This cover closes the front of a servo motor, holds the front ball bearing in its seat and carries the shaft seal. All depths count rearward from the end face of the motor's mounting pilot, which the cover may not pass. The flange offers a recess 103 mm across and 8.2 mm deep, then a 72 mm bore in which the bearing's outer ring begins at 12 mm; in the recess floor are three M4 threads on a 90 mm circle, 120° apart, one straight below the axis. A 30 mm shaft runs through at up to 5,000 rpm, with a standard 30 × 45 × 5 lip seal. The bearing pushes forward with up to 480 N, preload included, and must not move. Coolant and oil mist reach the front, and the joint to the flange must be tight. The yearly need is 6,000.

The cover has to press on the bearing and not on the flange. Its rim is therefore 8.0 mm thick in a recess of 8.2, while a 71.97 mm nose reaches the outer ring at 12 mm. Three M4 at 1.8 N m give about 2.2 kN each, far above the 480 N.

At this volume I die-cast it in A380 and turn the nose and the seal seat in one chucking, so they run true to each other. The seal sits behind a 1.5 mm lip with a 31 mm bore. An O-ring groove in the nose closes the joint.

Twelve pockets between tapered ribs, two of them parted by a ring rib, keep the walls even for casting. They are 5.5 mm deep, but only 3.5 mm beside the screws, where the clamp force bends the cover; those ribs are 4.5 mm wide. I estimate 120 MPa there against a yield of 160, still to be tested. Counterbores 4.5 mm deep sink the 4 mm screw heads below the face. Six round pads in the pockets take the ejector pins.

The part in FreeCAD (millimetres):

```python
"""Bearing cover."""

import math
import FreeCAD as App
import Part
from FreeCAD import Vector

STOCK = 0.6  # left on cast faces that are machined
DRAFT, CORE_DRAFT = 1.5, 3  # outside and inside of die castings
BLEND_R = 0.8  # their inside corners
FIT = 0.03
LEAD_IN = 0.5
CLEAR = {2.5: 2.9, 3: 3.4, 4: 4.5, 5: 5.5}
GROOVE_W = 2
GROOVE_DEPTH = 1.15
PILOT_H = 6
RECESS_Z = 2.2
COVER_D, COVER_LIP_D, COVER_LIP_T, COVER_NOSE_BORE = 102, 31, 1.5, 62
COVER_T = PILOT_H + RECESS_Z - 0.2  # stands clear of the flange, so that it clamps the bearing
COVER_PCD, COVER_ANGLES, COVER_BOSS_D, COVER_SINK_D, COVER_SINK = 90, (30, 150, 270), 12, 8, 4.5
WELL_D, WELL_DEPTH = 47, 2.5  # sunk round the shaft, inside the hub
POCKETS, POCKET_R0, POCKET_R1, POCKET_CORNER = 12, 26.5, 47.5, 1.4
SPOKE_ROOT, SPOKE_TIP, SCREW_SPOKE = 4.2, 2.2, 4.5  # the ribs taper from hub to rim; those that carry a screw are stouter
POCKET_DEPTH, SCREW_POCKET_DEPTH = 5.5, 3.5  # a thicker floor beside the screws, which take 1.8 N m, or 2.2 kN: 120 MPa in their ribs
RING_RIB_R, RING_RIB_T, RING_RIB_ANGLES = 38.5, 2.4, (45, 255)
EJECTOR_R, EJECTOR_D, EJECTOR_SUNK, EJECTOR_ANGLES = 38, 6, 0.5, (15, 75, 135, 165, 225, 285)  # round pads in the pockets, for the die's ejector pins
FRONT_BEARING = (30, 72, 19)
SEAL = (30, 45, 5)
FRONT_BEARING_X = 6


def polar(radius, angle):
    return radius * math.cos(math.radians(angle)), radius * math.sin(math.radians(angle))


def lean(depth, angle=CORE_DRAFT):
    """What a drafted diameter gains over a depth."""
    return 2 * depth * math.tan(math.radians(angle))


COVER_SCREWS = [polar(COVER_PCD / 2, a) for a in COVER_ANGLES]


def turned(outline):
    """Revolves a closed outline of diameters and heights about Z."""
    points = [Vector(d / 2, 0, z) for d, z in outline]
    half = Part.Face(Part.makePolygon(points + points[:1]))
    return half.revolve(Vector(0, 0, 0), Vector(0, 0, 1), 360)


def turn_off(part, outline, clear_z):
    """Removes all between an open outline and the plane clear_z."""
    return part.cut(turned([(outline[0][0], clear_z), *outline, (outline[-1][0], clear_z)]))


def groove(part, root_d, z, width):
    """A square groove from z upward."""
    return part.cut(turned([(root_d, z), (root_d + 4, z), (root_d + 4, z + width), (root_d, z + width)]))


COVER_NOSE_Z = PILOT_H + FRONT_BEARING_X  # z = 0 is the cover's face
NOSE_GROOVE_Z = COVER_NOSE_Z - 1 - GROOVE_W
SEAL_Z = WELL_DEPTH + COVER_LIP_T
COVER_BACK = [(COVER_D + 3, COVER_T), (FRONT_BEARING[1] - FIT, COVER_T), (FRONT_BEARING[1] - FIT, COVER_NOSE_Z - LEAD_IN), (FRONT_BEARING[1] - FIT - 2 * LEAD_IN, COVER_NOSE_Z)]
COVER_BORE = [(COVER_NOSE_BORE, COVER_NOSE_Z), (COVER_NOSE_BORE, COVER_NOSE_Z - 1.5), (SEAL[1] + 0.8, COVER_NOSE_Z - 1.5), (SEAL[1], COVER_NOSE_Z - 2.6), (SEAL[1], SEAL_Z), (COVER_LIP_D, SEAL_Z), (COVER_LIP_D, WELL_DEPTH - 1)]


def rib_side(angle, way, r0, r1):
    """Path of the corner radius's centre along one side of a rib, from r0 out to r1, as (start, end, centre of arc)."""
    def at(radius, turn):
        return Vector(*polar(radius, angle + way * math.degrees(turn)), 0)

    by_screw = angle in COVER_ANGLES
    if by_screw:
        taper, reach = 0, SCREW_SPOKE / 2 + POCKET_CORNER
    else:
        taper = math.atan((SPOKE_ROOT - SPOKE_TIP) / 2 / (POCKET_R1 - POCKET_R0 + 2))
        reach = (SPOKE_ROOT / 2 + (POCKET_R0 - 1) * math.tan(taper)) * math.cos(taper) + POCKET_CORNER

    def on_rib(radius):
        return at(radius, math.asin(reach / radius) - taper)

    pitch, boss = COVER_PCD / 2, COVER_BOSS_D / 2 + POCKET_CORNER
    if not by_screw or r1 < pitch - boss:
        return [(on_rib(r0), on_rib(r1), None)]

    def on_boss(radius):
        return at(radius, math.acos((radius ** 2 + pitch ** 2 - boss ** 2) / (2 * radius * pitch)))

    meet = math.hypot(pitch - math.sqrt(boss ** 2 - reach ** 2), reach)  # where the rib runs into the boss
    if r0 > meet:
        return [(on_boss(r0), on_boss(r1), at(pitch, 0))]
    return [(on_rib(r0), on_rib(meet), None), (on_rib(meet), on_boss(r1), at(pitch, 0))]


def drafted_pocket(angle, r0, r1, depth):
    """A pocket between the rib at an angle and the next, with round corners, narrowing from z = 0 to its floor."""
    r0, r1 = r0 + POCKET_CORNER, r1 - POCKET_CORNER
    right = rib_side(angle, 1, r0, r1)
    left = [(q, p, c) for p, q, c in reversed(rib_side(angle + 360 // POCKETS, -1, r0, r1))]
    axis = Vector(0, 0, 0)
    path = right + [(right[-1][1], left[0][0], axis)] + left + [(left[-1][1], right[0][0], axis)]
    top_r = POCKET_CORNER - lean(depth, CORE_DRAFT + 1) / 2

    def slant(point, normal):
        return Part.LineSegment(point + normal * POCKET_CORNER, point + normal * top_r + Vector(0, 0, depth)).toShape()

    walls, normals = [], []
    for p, q, c in path:
        if c is None:
            n = (q - p).cross(Vector(0, 0, 1)).normalize()
            normals.append((n, n))
            walls.append(slant(p, n).extrude(q - p))
        else:
            turn = (p - c).cross(q - c)
            side = math.copysign(1, turn.z)
            n, m = ((p - c) * side).normalize(), ((q - c) * side).normalize()
            normals.append((n, m))
            walls.append(slant(p, n).revolve(c, turn, math.degrees((p - c).getAngle(q - c))))

    # round corners
    for i, (p, q, c) in enumerate(path):
        before, after = normals[i - 1][1], normals[i][0]
        walls.append(slant(p, before).revolve(p, before.cross(after), math.degrees(before.getAngle(after))))

    ends = []
    for z in (0, depth):
        rim = [e for wall in walls for e in wall.Edges if abs(e.CenterOfMass.z - z) < 0.01]
        ends.append(Part.Face(Part.Wire(Part.sortEdges(rim)[0])))
    skin = Part.makeCompound(walls + ends)
    skin.sewShape()
    return Part.makeSolid(skin.Shells[0])


def cover_pockets():
    """Wedges between tapered ribs. The screws' bosses cut into six of them, and a ring rib parts two of these."""
    pockets = []
    step = 360 // POCKETS
    for angle in range(0, 360, step):
        by_screw = angle in COVER_ANGLES or angle + step in COVER_ANGLES
        depth = SCREW_POCKET_DEPTH if by_screw else POCKET_DEPTH
        if angle + step / 2 in RING_RIB_ANGLES:
            pockets.append(drafted_pocket(angle, POCKET_R0, RING_RIB_R - RING_RIB_T / 2, depth))
            pockets.append(drafted_pocket(angle, RING_RIB_R + RING_RIB_T / 2, POCKET_R1, depth))
        else:
            pockets.append(drafted_pocket(angle, POCKET_R0, POCKET_R1, depth))
    return pockets


def is_inside_corner(edge):
    """Whether an edge runs round a pocket's floor, a pad's foot or the floor of the well."""
    box, z = edge.BoundBox, edge.CenterOfMass.z
    if box.ZLength > 0.01:
        return False
    if abs(z - WELL_DEPTH) < 0.01:
        return box.XLength > COVER_LIP_D
    return abs(z - POCKET_DEPTH) < 0.01 or abs(z - SCREW_POCKET_DEPTH) < 0.01


def bearing_cover_casting():
    skin, back, nose = 2 * STOCK, COVER_T + STOCK, COVER_NOSE_Z + STOCK
    seat, lip = SEAL[1] - skin, COVER_LIP_D - skin
    casting = turned([(lip, WELL_DEPTH), (WELL_D - lean(WELL_DEPTH, 6), WELL_DEPTH), (WELL_D, 0), (COVER_D - lean(back, DRAFT), 0), (COVER_D, back),
                      (FRONT_BEARING[1] + skin + lean(nose - back), back), (FRONT_BEARING[1] + skin, nose), (COVER_NOSE_BORE - skin, nose), (COVER_NOSE_BORE - skin - lean(1.5), nose - 1.5),
                      (seat, nose - 1.5), (seat - lean(9), SEAL_Z + STOCK), (lip - lean(4), SEAL_Z + STOCK)])
    casting = casting.cut(cover_pockets())
    pads = [Part.makeCone(EJECTOR_D / 2, (EJECTOR_D + lean(POCKET_DEPTH, CORE_DRAFT + 1)) / 2, POCKET_DEPTH, Vector(*polar(EJECTOR_R, a), EJECTOR_SUNK))
            for a in EJECTOR_ANGLES]
    casting = casting.fuse(pads)
    return casting.makeFillet(BLEND_R, [e for e in casting.Edges if is_inside_corner(e)])


cover = bearing_cover_casting()
cover = turn_off(cover, [*COVER_BACK, *COVER_BORE, (0, WELL_DEPTH - 1)], COVER_NOSE_Z + 2)
cover = groove(cover, FRONT_BEARING[1] - 2 * GROOVE_DEPTH, NOSE_GROOVE_Z, GROOVE_W)
for x, y in COVER_SCREWS:
    cover = cover.cut(Part.makeCylinder(COVER_SINK_D / 2, COVER_SINK, Vector(x, y, 0)))
    cover = cover.cut(Part.makeCylinder(CLEAR[4] / 2, COVER_NOSE_Z, Vector(x, y, 0)))

result = cover
Part.show(result)
```
